Two long hatches in the top of a mower's hood give access to its electrics. One design of cover must fit both.

Measured from the middle of the cover's screw pattern:

- The hatches are 980 x 120 mm and 980 x 135 mm. Their middles lie 15 mm and 2 mm behind the datum.
- Four M6 screws on 1030 x 64 mm pass through spacers that stand 20 mm above the hood.
- A foam strip, at least 12 mm wide and 6 mm high, is glued to the hood round each hatch. The cover must press into it along a rectangle of 1088 x 173 mm, and squeeze it to about 4 mm all round.
- The two covers' middles are 178 mm apart.
- A hand may lean on the middle with 150 N.
- Rain, sun and washing down.
- 600 covers a year; no budget for a forming tool.

The spacers hold the cover 20 mm up while the seal lies on the hood, so the cover needs a rim that reaches down to it. A shallow pan does both. It is 1090 x 175 mm and 18 mm deep, and its edge stops 4 mm above the hood, on the line where the foam is to be pressed. Two pans side by side keep 3 mm between them.

The rim also gives the stiffness. 150 N in the middle of a 1030 mm span is 39 N m. A flat 2 mm sheet would see about 330 N/mm² and stay bent. With its rims the section sees about 100.

DC01 folds cleanly at a radius of 2 mm, and laser and brake need no special tool. The sides are folded first, and the ends then close over them with a 0.5 mm gap. The corners are welded shut, so water can't enter there, and the pan is powder coated. The four holes are 6.6 mm.

The part in build123d (millimetres):

```python
"""Lid."""

from build123d import *

LEFT, RIGHT = SIDES = (-1, 1)
Z = Vector(0, 0, 1)
DOWN = (Align.CENTER, Align.CENTER, Align.MAX)
SKIN = 2
CLEAR = {4: 4.5, 5: 5.5, 6: 6.6, 8: 9, 10: 11, 12: 13.5, 16: 17.5}  # clearance holes
EDGE_BREAK, OPENING = 0.3, 50  # on blanks too large to tumble: round the outline, and round openings of this size and over
FOAM_FITTED = 4
LID_L = 1090
LID_W = 175
LID_SPACER = 20
CORNER_GAP = 0.5
LID_SCREWS = (1030, 64)


def grid(pitches, at=(0, 0)):
    """The corners of a bolt pattern; a pitch of 0 gives a pair."""
    return sorted({(at[0] + i * pitches[0] / 2, at[1] + k * pitches[1] / 2) for i in SIDES for k in SIDES})


def inset(points, t):
    """The line that runs t to the right of the given one."""
    ways = [(Vector(*b) - Vector(*a)).normalized() for a, b in zip(points, points[1:])]
    pairs = zip(ways[:1] + ways, ways + ways[-1:])
    moved = [Vector(*p) + (u + v).cross(Z) * t / (1 + u.dot(v)) for p, (u, v) in zip(points, pairs)]
    return [(p.X, p.Y) for p in moved]


def folded(points, t, plane=Plane.YZ, bend=None):
    """The section of a folded sheet whose metal lies to the right of the points; bend: its inner radius, if not t."""
    bend = bend or t
    inner = inset(points, t)
    with BuildSketch(plane) as sketch:
        Polygon(*inner, *points[::-1], align=None)
        for k in range(1, len(points) - 1):
            turns_right = (Vector(*points[k]) - Vector(*points[k - 1])).cross(Vector(*points[k + 1]) - Vector(*points[k])).Z < 0
            for corner, radius in zip((points[k], inner[k]), (bend + t, bend) if turns_right else (bend, bend + t)):
                fillet(sketch.vertices().sort_by_distance(corner)[0], radius)
    return sketch.sketch


def bores(places, d, depth):
    """Round holes in the part that is open, from each place down its z."""
    with Locations(*places):
        Cylinder(d / 2, depth, align=DOWN, mode=Mode.SUBTRACT)


def sheet_side(part, face):
    """One side of a sheet: this face, and the bends and flanges that run on from it."""
    side = [face]
    for near in side:
        for edge in near.outer_wire().edges():
            side += [f for f in part.faces() if f not in side and edge in f.edges() and f.normal_at(edge @ 0.5).dot(near.normal_at(edge @ 0.5)) > 0.99]
    return side


def lid_blank():
    """A shallow pan whose ends close over its sides; z = 0 is its top face. The corners are welded shut before coating, and drawn as they leave the brake"""
    low, relief = FOAM_FITTED - LID_SPACER - SKIN, 2 * SKIN + CORNER_GAP
    with BuildPart() as part:
        for across, along, plane, short in ((LID_W, LID_L, Plane.YZ, SKIN + CORNER_GAP), (LID_L, LID_W, Plane.XZ, 0)):
            extrude(folded([(-across / 2, low), (-across / 2, 0), (across / 2, 0), (across / 2, low)], SKIN, plane), amount=along / 2 - relief, both=True)
            with BuildSketch(plane):
                with Locations(*grid((across - SKIN, 0), (0, low))):
                    Rectangle(SKIN, -low - relief, align=(Align.CENTER, Align.MIN))
            extrude(amount=along / 2 - short, both=True)
        bores([Pos(*p) for p in grid(LID_SCREWS)], CLEAR[6], SKIN)
    return part.part


blank = lid_blank()

with BuildPart() as part:
    add(blank)
    faces = [face for largest in part.faces().sort_by(SortBy.AREA)[-2:] for face in sheet_side(part.part, largest)]
    openings = [wire for face in faces for wire in face.inner_wires() if max(wire.bounding_box().size) >= OPENING]
    edges = [edge for wire in [face.outer_wire() for face in faces] + openings for edge in wire.edges()]
    chamfer([edge for edge in edges if edges.count(edge) == 1], EDGE_BREAK)

result = part.part
```
